Two hollow steel posts, 120 x 180 mm with 12 mm walls, stand on the flat top of a machine's cast-iron slide, and each needs a foot that joins it to the casting. A post brings about 8 kN of weight (estimate) and a pull of 2.2 kN across its 120 mm width; one post stands wholly on the slide, but the other's centreline lies 2 mm outside the slide's edge, which runs parallel to its 120 mm side. Along the 180 mm direction 320 mm of the slide's top is free on one side of each post, a hose passes 20 mm from one flank, and 24 feet are needed a year.

One post would tip off the slide, since its weight acts 2 mm beyond the edge. The foot therefore has to reach inward and be held down there.

It is a laser-cut plate of S235, 120 x 315 x 20 mm, welded under the post. The post covers 180 mm of it; the other 135 mm form a tongue on the free side. Two holes for M16 screws lie in the tongue, 40 and 100 mm from the post's face, because screws under a closed tube couldn't be reached. The first leaves room for its head beside the weld, and the second is 35 mm from the plate's end.

The sideways pull acts 160 mm from the middle of the two screws. That is 350 N m, or 5.9 kN on each at 60 mm spacing, and 7 kN with its share of the pull. An M16 tightened to 75 kN holds 11 kN at a friction of 0.15.

The plate is as wide as the post, so it stays clear of the hose. The same foot, turned round, serves the other post.

CAD program (CadQuery, mm):

```python
"""Upright foot."""

import cadquery as cq

CLEARANCE = {5: 5.5, 6: 6.6, 8: 9, 10: 11, 12: 13.5, 16: 17.5, 20: 22, 24: 26, 30: 33}
UPRIGHT = (120, 180, 12)
UPRIGHT_PLATE_T = 20
UPRIGHT_FOOT_BOLTS = [(5, 130), (5, 190)]

result = (
    cq.Workplane("XY", origin=(0, -UPRIGHT[1] / 2, 0))
    .box(UPRIGHT[0], 225 + UPRIGHT[1] / 2, UPRIGHT_PLATE_T, centered=(True, False, False))
    .edges("|Z")
    .fillet(10)
    .faces(">Z")
    .workplane(origin=(0, 0, 0))
    .pushPoints(UPRIGHT_FOOT_BOLTS)
    .hole(CLEARANCE[16])
)
```
